Job: drive two gripper jaws both ways with air at 3 to 8 bar, and stop them at each end. All heights are above the bore's floor.

The bore is 10 mm, hard-anodised aluminium; its floor has a 7 mm hole, through which the lower air arrives. A plug closes it at 17 mm. Each jaw has a hardened nose, 3 mm round and 3 mm wide, at 8.25 mm height and 3.8 mm off centre with the jaws parallel. The noses travel from 0.37 mm below that to 2.06 mm above, and then come within 1.7 mm of the centre line. The bore wall is open or eased from 5.6 to 11.7 mm and above 15.4 mm.

Seals are two 7 x 1.5 O-rings, with some 10 N of drag. A bonded 5.7 mm magnet holder hangs below; with parallel jaws its top is at 4.87 mm.

One nose may press down with 203 N at its lowest. 1,000 a year.

The noses decide the material. At 203 N a 3 mm round presses on a flat steel flank with about 1,300 MPa, which would dent aluminium. So this is a spool of stainless steel 420, turned, hardened and ground to 9.96 mm, with 0.04 mm of play.

Its waist is 3.1 mm wide for the 3 mm noses. The core is 3 mm across, which leaves the noses 0.2 mm at full opening; the 203 N pass below it, through the lower land into the floor.

The length of 14.57 mm leaves a stroke of 2.43 mm between floor and plug. The seal grooves lie 5.4 mm below and 4.45 mm above the waist's middle, so the seals stay on plain bore. A 2 mm slot across the foot lets air under the whole face. Without it only the floor's 7 mm hole would count: 11.5 N at 3 bar, against 10 N of drag. A 5 mm boss keeps the crown open to air at the plug. The holder's socket is 5.8 mm wide and 4.5 mm deep.

The model, in FreeCAD:

```python
"""Piston, upright, with z = 0 at its foot: on the bore's floor when fully closed, 0.37 above it with parallel jaws.

WAIST_Z and SEAL_ZS count from the foot; the other heights count from the gripper's lower end, with the bore's floor at FLOOR_Z.
"""

import FreeCAD as App
import Part
from FreeCAD import Vector
from math import cos, radians, sin, sqrt

STUD_LENGTH = 9.5
STEM_LENGTH = 15
HEAD_HEIGHT = 18
ANODISE = 0.03  # the bore's hard coat narrows it by this much
BASE_Z = STUD_LENGTH
HEAD_Z = BASE_Z + STEM_LENGTH
TOP_Z = HEAD_Z + HEAD_HEIGHT
LEAD_IN = 0.3
EDGE_BREAK = 0.2
PIVOT_Z = TOP_Z - 8
SWING = 15  # outward from parallel
OVERTRAVEL = 3  # inward from parallel
ARM, ARM_DROP = 7.2, 5.75  # the nose, inboard of the pivot and below it
NOSE_D = 3
NOSE_Z = PIVOT_Z - ARM_DROP
SHUT_LIFT, OPEN_LIFT = (ARM * sin(radians(a)) + ARM_DROP * (1 - cos(radians(a))) for a in (-OVERTRAVEL, SWING))  # from parallel jaws
STROKE = OPEN_LIFT - SHUT_LIFT
CYLINDER_D, FLOOR_Z = 10, BASE_Z + 11
BORE_D = CYLINDER_D + ANODISE  # fine-bored oversize, so that it is 10 H7 with its coat
CLIP_LAND = 1.1
CLIP_THICKNESS = 1
PLUG_LENGTH = 2.9
PLUG_Z = TOP_Z - CLIP_LAND - CLIP_THICKNESS - PLUG_LENGTH
PISTON_Z = FLOOR_Z - SHUT_LIFT  # with parallel jaws it stands clear of the floor
PISTON_D, PISTON_LENGTH = CYLINDER_D - 0.04, PLUG_Z - STROKE - FLOOR_Z
FOOT_D, BOSS_D, BOSS_HEIGHT = 9, 5, 0.4  # foot and boss are the two stops
WAIST_D, WAIST_RADIUS, WAIST_WIDTH, WAIST_Z = 3, 0.5, NOSE_D + 0.1, NOSE_Z - PISTON_Z
SEAL_GROOVE_D, SEAL_GROOVE_WIDTH, SEAL_GROOVE_RADIUS = 7.4, 1.8, 0.2
SEAL_ZS = (WAIST_Z - 5.4, WAIST_Z + 4.45)
GROOVES = [(WAIST_Z, WAIST_D, WAIST_WIDTH, WAIST_RADIUS), *[(z, SEAL_GROOVE_D, SEAL_GROOVE_WIDTH, SEAL_GROOVE_RADIUS) for z in SEAL_ZS]]
AIR_SLOT_WIDTH, AIR_SLOT_DEPTH = 2, 0.4  # lets air under the whole piston while it stands on the floor
SOCKET_D, SOCKET_DEPTH, SOCKET_RADIUS = 5.8, 4.5, 0.5  # for the magnet's holder


def radial(*points):
    """(diameter, z) points as the corners of a half section."""
    return [Vector(d / 2, 0, z) for d, z in points]


def turned(wire):
    """Solid of revolution about Z from a closed half section."""
    return Part.Face(wire).revolve(Vector(0, 0, 0), Vector(0, 0, 1), 360)


def groove(z, root, width, radius):
    """Ring that cuts a groove with a round root, centred on z."""
    r, low, high = root / 2, z - width / 2, z + width / 2
    a, b, c, d, e, f = [Vector(x, 0, h) for x, h in (
        (BORE_D / 2, low), (r + radius, low), (r, low + radius),
        (r, high - radius), (r + radius, high), (BORE_D / 2, high))]
    bulge = radius * (1 - sqrt(0.5))
    edges = [
        Part.LineSegment(a, b),
        Part.Arc(b, Vector(r + bulge, 0, low + bulge), c),
        Part.LineSegment(c, d),
        Part.Arc(d, Vector(r + bulge, 0, high - bulge), e),
        Part.LineSegment(e, f),
        Part.LineSegment(f, a),
    ]
    return turned(Part.Wire([edge.toShape() for edge in edges]))


crown = PISTON_LENGTH - BOSS_HEIGHT

# Spool with a chamfered foot, and a stop boss on its crown
corners = radial(
    (0, 0), (FOOT_D, 0), (PISTON_D, (PISTON_D - FOOT_D) / 2), (PISTON_D, crown - EDGE_BREAK),
    (PISTON_D - 2 * EDGE_BREAK, crown), (BOSS_D, crown), (BOSS_D, PISTON_LENGTH), (0, PISTON_LENGTH))
piston = turned(Part.makePolygon(corners + corners[:1]))

# The waist that drives both jaws, and the seal grooves, all with round roots
for z, root, width, radius in GROOVES:
    piston = piston.cut(groove(z, root, width, radius))

# Socket for the magnet's holder
socket = Part.makeCylinder(SOCKET_D / 2, SOCKET_DEPTH)
socket = socket.makeFillet(SOCKET_RADIUS, [e for e in socket.Edges if e.CenterOfMass.z > SOCKET_DEPTH - 0.01])
piston = piston.cut(socket)
piston = piston.cut(Part.makeCone(SOCKET_D / 2 + LEAD_IN, SOCKET_D / 2, LEAD_IN))

# Air slot across the foot
piston = piston.cut(Part.makeBox(BORE_D, AIR_SLOT_WIDTH, AIR_SLOT_DEPTH, Vector(-BORE_D / 2, -AIR_SLOT_WIDTH / 2, 0)))

result = piston
Part.show(result)
```
